Design the bracket under one rear vibration isolator of a small engine. The datum is the vertical front face of a 40 mm square steel cross tube, at the height of the tube's axis. The isolator's round foot, 46 mm across, has its centre 24 mm ahead of the face and 8 mm below the axis, and the isolator leans 27 degrees forward from there. An M8 stud, 18 mm long, sticks out of the foot along the leaning axis and takes a nut underneath. The isolators are already on the engine when it is lowered straight down, so the stud has to enter on that path. Allow 400 N along the isolator's axis over bumps, in a wet and muddy place. Yearly need: 80.

A flat plate welded to the tube at the isolator's angle does the job. It is laser-cut from 6 mm S355, 50 mm wide, and its front corners are rounded to 20 mm round the isolator's foot.

The weld edge lies 23.9 mm from the stud. The load gives 400 x 23.9 = 9,560 N mm there, on a section modulus of 50 x 6² / 6 = 300 mm³: 32 MPa.

The hole is a slot because of the way the engine comes down. The stud leans 27 degrees but moves vertically, so between touching the plate and seating it shifts 18 x tan 27 = 9.2 mm along the plate. The slot is 9 mm wide and runs 10 mm from the stud's final place toward the tube. A round hole of that width would stop the stud at its tip.

CAD program (CadQuery, mm):

```python
"""Spring seat, drawn lying flat.

The origin is the centre of the isolator's foot, on the plate's upper face. x runs along the plate toward the tube, and z up the isolator's axis.
FOOT_X is the place of the tube's axis and SPRING_X that of the origin, both measured level and toward the rear.
"""

import math
import cadquery as cq

FOOT_X = 251
CROSS = 40
LUG_T = 6
SPRING_X = 207
SPRING_TILT = 27
SPRING_D = 46
SPRING_SEAT_W = 50
CLEAR = {3: 3.4, 4: 4.5, 5: 5.5, 6: 6.6, 8: 9, 10: 11, 12: 13, 16: 16.2, 20: 21}


def sin(degrees):
    return math.sin(math.radians(degrees))


def cos(degrees):
    return math.cos(math.radians(degrees))


reach = (FOOT_X - CROSS / 2 - SPRING_X - LUG_T * sin(SPRING_TILT)) / cos(SPRING_TILT)

result = (
    cq.Workplane("XY")
    .moveTo((reach - SPRING_D / 2) / 2, 0)
    .rect(reach + SPRING_D / 2, SPRING_SEAT_W)
    .extrude(-LUG_T)
    .edges("|Z")
    .edges("<X")
    .fillet(20)
    .faces(">Z")
    .workplane(origin=(0, 0, 0))
    .center(10 / 2, 0)
    .slot2D(10 + CLEAR[8], CLEAR[8])
    .cutThruAll()
)
```
